Long sheet skirts close the cart's sides, and between their screws a knock from a pallet or a boot would push them in. This piece stands behind the sheet and stops that.

From the skirt's bottom edge as datum: the frame's side flange lies overhead, its flat underside 330 mm up and reaching 100 mm inward from the cart's side. The skirt is 2 mm thick, its outer face is flush with the flange's edge, and it ends 2 mm below the flange. Nothing else is near enough to hold on to, and the bottom must stay free of the floor. Design for 1 kN pushing inward at the skirt's bottom edge. The piece is open to floor dust. Ten go into each cart, 400 a year.

The piece is a cantilever: held at the flange, pushed at its foot. The moment is 1 kN x 330 mm = 330 N m.

A 40 x 6 flat against the sheet has only 0.24 cm³ and would fold. A 40 x 40 x 6 angle has 2.26 cm³ in that direction, which would give 146 MPa if it bent straight inward. But nothing holds it sideways, so it also bends about its weak axis, and the toe of its inward leg sees about 190 MPa. That is still under the 235 of S235. One leg lies flat behind the skirt and spreads the knock over 40 mm of sheet; the other points inward and gives the stiffness.

It is 330 mm long, from the flange to the skirt's bottom edge, so that the lowest part of the sheet is backed too. The top end is welded to the flange. There are no holes, because the skirt only leans on it. With 400 a year, sawing from stock angle and breaking the ends' edges is all the work it should get.

CAD program (CadQuery, mm):

```python
"""Backing angle.

x runs along the skirt, y inward from its inner face and z up from the angle's mid-length: the skirt's bottom edge is at z = -165.
"""

import cadquery as cq

HEIGHT = 550
DECK_T = 10
WEB_H = 100
FLANGE_T = 10
WEB_Z = HEIGHT - DECK_T - WEB_H
FRAME_Z = WEB_Z - FLANGE_T
CLEARANCE = 100
HANGER = 40
HANGER_T = 6
HANGER_L = FRAME_Z - CLEARANCE


def angle_bar(leg, t, length, height=None):
    """An angle along z, its heel on the axis; it is equal unless its height is given."""
    return (
        cq.Workplane("XY")
        .polyline([(0, 0), (leg, 0), (leg, t), (t, t), (t, height or leg), (0, height or leg)])
        .close()
        .extrude(length / 2, both=True)
    )


leg = HANGER
t = HANGER_T
length = HANGER_L

result = angle_bar(leg, t, length)
```
